- One sheet of a motor's stator stack, 30 mm long in all.
- Datum: motor axis; angles from the middle of a tooth.
- Outside: 30 magnets turn round the stack, their inner faces on 131 mm. Leave 0.5 mm of air.
- Inside: a support 82 mm across, with a groove 4 mm wide and 1.5 mm deep at 90°, which takes the torque.
- 27 coils, one to a tooth: seven turns of six 0.85 mm wires, on a 0.25 mm liner.
- Three Hall sensors, 4.1 mm wide, stand in the slot mouths at 140, 180 and 220°, within the outer 2 mm.
- Torque on the stack: 27.5 N m at peak.
- Field: up to 225 Hz. Winding up to 135 °C.
- Quantity: 3,000 stacks a year.

At 180,000 sheets a year a progressive die pays. It pierces the slots, then cuts bore and outline together, so that both stay concentric and the 0.5 mm air gap holds. The sheet is M400-50A, 0.5 mm thick; sixty make the stack.

The 27 teeth are 6.5 mm wide with parallel sides, so a coil fits evenly along them. The slot bottoms lie on 92 mm. This leaves a back ring of about 5 mm, more than the 3.25 mm that half a tooth's flux needs.

Each slot has about 100 mm² for two coil sides. Their copper is 2 × 7 × 3.4 = 48 mm², which leaves room for liner, enamel and the gaps between round wires.

The tooth tips are 2 mm deep, with mouths of 2.5 mm. Three mouths are 4.3 mm wide for the sensors. The bore is 82.05 mm, for a film of adhesive, and a 3.9 mm tongue keys every sheet in the groove.

The model, in FreeCAD:

```python
"""Lamination."""

import math
import FreeCAD as App
import Part
from FreeCAD import Vector

STATOR_D, STATOR_BORE, SLOT_BOTTOM_D, TEETH, TOOTH_W, TIP_DEPTH, SLOT_MOUTH = 130, 82, 92, 27, 6.5, 2, 2.5
SHEET_T = 0.5
STACK_KEY_W, STACK_KEY_DEPTH, BOND = 4, 1.5, 0.05
HALL_MOUTH = 4.3
HALL_ANGLES = (140, 180, 220)


def curves(points):
    """The edges of a closed outline of (x, y, corner radius), in order."""
    edges, marks = [], []
    for k, (x, y, corner) in enumerate(points):
        here = Vector(x, y, 0)
        if not corner:
            marks.append((here, None, here))
            continue
        back = (Vector(*points[k - 1][:2], 0) - here).normalize()
        ahead = (Vector(*points[(k + 1) % len(points)][:2], 0) - here).normalize()
        half = back.getAngle(ahead) / 2
        cut = corner / math.tan(half)
        middle = here + (back + ahead).normalize() * (corner / math.sin(half) - corner)
        marks.append((here + back * cut, middle, here + ahead * cut))
    for k, (a, middle, b) in enumerate(marks):
        if middle:
            edges.append(Part.Arc(a, middle, b).toShape())
        after = marks[(k + 1) % len(marks)][0]
        edges.append(Part.LineSegment(b, after).toShape())
    return edges


def slot_outline(mouth):
    """One slot, on +X, open to the outside."""
    half = math.pi / TEETH
    wall = lambda x: x * math.tan(half) - TOOTH_W / 2 / math.cos(half)
    foot, neck, out = SLOT_BOTTOM_D / 2, STATOR_D / 2 - TIP_DEPTH, STATOR_D / 2 + 1
    side = [(foot, wall(foot), 0.8), (neck - 0.4, wall(neck - 0.4), 0.5), (neck, mouth / 2, 0), (out, mouth / 2, 0)]
    return [(x, -y, r) for x, y, r in side] + side[::-1]


def slot(mouth):
    return Part.Face(Part.Wire(curves(slot_outline(mouth)))).extrude(Vector(0, 0, thickness))


def slots():
    """All slots; three mouths are widened for the Hall sensors."""
    angles = [(k + 0.5) * 360 / TEETH for k in range(TEETH)]
    plain, hall = slot(SLOT_MOUTH), slot(HALL_MOUTH)
    return [(hall if round(angle) in HALL_ANGLES else plain).rotated(Vector(0, 0, 0), Vector(0, 0, 1), angle) for angle in angles]


outside = STATOR_D
thickness = SHEET_T

# the seams of disc and bore are turned into a slot mouth and the tongue, so that every round face is whole
disc = Part.makeCylinder(outside / 2, thickness).rotated(Vector(0, 0, 0), Vector(0, 0, 1), 180 / TEETH)
bore = Part.makeCylinder((STATOR_BORE + BOND) / 2, thickness).rotated(Vector(0, 0, 0), Vector(0, 0, 1), 90)

# tongue in the support's groove
tongue_w = STACK_KEY_W - 0.1
tongue = Part.makeBox(tongue_w, 3, thickness, Vector(-tongue_w / 2, STATOR_BORE / 2 - STACK_KEY_DEPTH + 0.2, 0))

plate = disc.cut([bore.cut(tongue)] + slots())

result = plate
Part.show(result)
```
